Pallets ride on plates whose round columns slide up and down at the cart's sides. Each column needs a guide that is also its lower stop. Datum: the column's axis, with z above the rail.

- Column 25 mm, stroke 40 mm. It runs in a bought dry bush, 25 x 28 x 40 mm.
- With the plate raised, the column's lower end is at z 63.
- Two beams clamped to the column, each 10 mm thick, lie 8 to 18 mm from its axis on both sides. They must come to rest at z 105.
- The side plate's inner face is 25 mm outward of the axis. It has 11 mm holes 22 mm to each side of the axis, at z 80.
- A running chain passes 25 mm inward of the axis.
- Load at rest 3.8 kN; a sagging pallet adds up to 175 N m of tilt.
- 800 a year, for a dusty warehouse.

The seat is a plain block, 64 by 46 by 50 mm, milled from aluminium 6061-T6. The bush does the sliding, so the block itself needs no hard surface.

From the side plate it reaches 21 mm past the column's axis. That carries the full thickness of both beams and stays 4 mm clear of the chain. Its top face at z 105 is the stop.

The bore is 28 mm right through, with a lead-in at the top for pressing in the bush. The block's 50 mm height lets the bush lie wholly between z 64 and 104, so the raised column still fills it. Under the full tilt the bush's edge then sees 6 × 175,000 / (25 × 40²) = 26 MPa.

Two blind M10 threads, 18 mm deep, open to the back. Screws come through the side plate from outside, and nothing stands in the way of the chain.

The part in OpenSCAD (millimetres):

```openscad
// Column seat. The origin lies on the column's axis in the top face, 105 above the rail; y points outward, to the side plate.

$fn = 96;
eps = 0.01;

SIDE_Y = 420;
LEAD_IN = 0.5;
PLATE_Y = 395;
BEAM_LOW = 105;
SEAT = [64, 46, 50];
SEAT_SCREWS = 44;
SEAT_SCREW_Z = 80;
BUSH = [25, 28, 40];
COARSE = 1.5;     // pitch of M10
TAP_DRILL = 8.5;  // for M10

SEAT_BACK = SIDE_Y - PLATE_Y;

// A tapped blind hole from the origin along +z, drilled on by three pitches and ending in the drill's point.
module blind(m, depth) {
    r = TAP_DRILL / 2;
    end = depth + 3 * COARSE;
    rotate_extrude()
        polygon([
            [0, -eps], [m / 2, -eps], [m / 2, depth],
            [r, depth], [r, end], [0, end + 0.3 * TAP_DRILL]
        ]);
}

// The through bore for the bush, with a lead-in at the top face.
module bush_bore() {
    r = BUSH[1] / 2;
    rotate_extrude()
        polygon([
            [0, -SEAT[2] - eps], [r, -SEAT[2] - eps], [r, -LEAD_IN],
            [r + LEAD_IN, 0], [r + LEAD_IN, eps], [0, eps]
        ]);
}

module column_seat() {
    difference() {
        translate([-SEAT[0] / 2, SEAT_BACK - SEAT[1], -SEAT[2]])
            cube(SEAT);
        bush_bore();
        for (x = [-SEAT_SCREWS / 2, SEAT_SCREWS / 2])
            translate([x, SEAT_BACK, SEAT_SCREW_Z - BEAM_LOW])
                rotate([90, 0, 0])
                    blind(10, 18);
    }
}

column_seat();
```
